- Rotating top of a drone motor: joins magnet ring, shaft and propeller, and draws cooling air through the windings.
- Heights are from the upper face of the top bearing's inner ring, on which the part rests.
- Shaft: 12.01 mm diameter, up to 12.8 mm, with an M6 thread in its end.
- Steel magnet ring: 104 mm outside, 100.4 mm bore, upper edge at 3 mm.
- Propeller hub: seat at 11 mm, 20 mm centring hole, four M4 screws at x = ±7, y = ±16 mm.
- Cover plate: 104 mm diameter, 44.4 mm hole, 1.2 mm thick, flush with the hub's seat, four M3 screws at 45 mm radius.
- Fixed parts below: windings up to 0 mm, out to 45.5 mm radius; bearing housing up to 2 mm, from 12 to 17 mm radius.
- 250 N lift, 10 N m, up to 4,300 rpm, in spray. 800 a year.

Magnets run close to the stator, so ring and shaft must share one axis. I turn the part from 6061-T6 and cut the shaft's bore and the ring's seat in one chucking. The bore is 11.98 mm, a 0.03 mm press fit. The rim is 100.49 mm, so the heated ring shrinks on with 0.09 mm.

A 2.5 mm web joins them. Its underside is at 3 mm, 1 mm clear of the bearing housing. The middle is a solid boss, 44 mm across, which gives the hub's M4 screws 8 mm of thread. A 19.95 mm spigot centres the hub.

Six 13 mm holes in the web let air up from the windings. Above them stand twelve vanes, 4.3 mm high, with 13 mm gaps that open at the rim. Under the cover plate they work as a fan, and throw water out too. Four vanes carry the plate's M3 threads.

The part in CadQuery (millimetres):

```python
"""Bell. The brief's 0 mm, on the bearing's inner ring, lies at z = 33 here."""

import cadquery as cq

CORNERS = [(-1, -1), (1, -1), (-1, 1), (1, 1)]  # signs of x and y for the hub's four screws
THIN_SHEET = 1.21

BEARING_BORE = 12
BEARING_W = 8
BEARING_Z = (-2, 25)
MOTOR_D = 104
RING_BORE = 100.4
WEB_LOW = 36
WEB_TOP = 38.5
BELL_TOP = 44
SPIGOT_D = 20
SPIGOT_TOP = 46
VANE_TOP, VANES, VANE_IN, VENT_W, BOSS_D = BELL_TOP - THIN_SHEET, 12, 39, 13, 44
SHAFT_D = BEARING_BORE + 0.01
BELL_RIM, BELL_RIM_LOW, BELL_BORE = 96, 32, SHAFT_D - 0.03
BELL_HUB_LOW = BEARING_Z[1] + BEARING_W

# (diameter, station) lists of the turned piece
BELL_OUT = [(RING_BORE - 0.5, BELL_RIM_LOW), (RING_BORE + 0.09, BELL_RIM_LOW + 0.5), (RING_BORE + 0.09, WEB_LOW), (MOTOR_D, WEB_LOW), (MOTOR_D, VANE_TOP), (BOSS_D, VANE_TOP), (BOSS_D, BELL_TOP),
            (SPIGOT_D - 0.05, BELL_TOP), (SPIGOT_D - 0.05, SPIGOT_TOP - 0.4), (SPIGOT_D - 0.85, SPIGOT_TOP)]
BELL_IN = [(BELL_BORE, SPIGOT_TOP), (BELL_BORE, BELL_HUB_LOW), (16, BELL_HUB_LOW), (16, WEB_LOW), (BELL_RIM, WEB_LOW), (BELL_RIM, BELL_RIM_LOW)]
HUB_SCREWS = [(sx * 7, sy * 16) for sx, sy in CORNERS]

bell = (
    cq.Workplane("XZ")
    .polyline([(d / 2, s) for d, s in BELL_OUT + BELL_IN])
    .close()
    .revolve(360, (0, 0, 0), (0, 1, 0))
)

# cooling vanes and the rim's vents
vents = (
    cq.Sketch()
    .circle(VANE_IN)
    .parray(MOTOR_D / 2 - 8, 0, 360, VANES)
    .rect(20, VENT_W)
    .reset()
    .circle(BOSS_D / 2, mode="s")
    .clean()
)
bell = bell.cut(cq.Workplane("XY", origin=(0, 0, WEB_TOP)).placeSketch(vents).extrude(VANE_TOP - WEB_TOP))

# hub screws (M4), cover screws (M3) and the web's openings
result = (
    bell.copyWorkplane(cq.Workplane("XY", origin=(0, 0, SPIGOT_TOP)))
    .pushPoints(HUB_SCREWS)
    .hole(4)
    .polarArray(45, 45, 360, 4)
    .hole(3)
    .polarArray(30.5, 0, 360, 6)
    .hole(13)
)
```
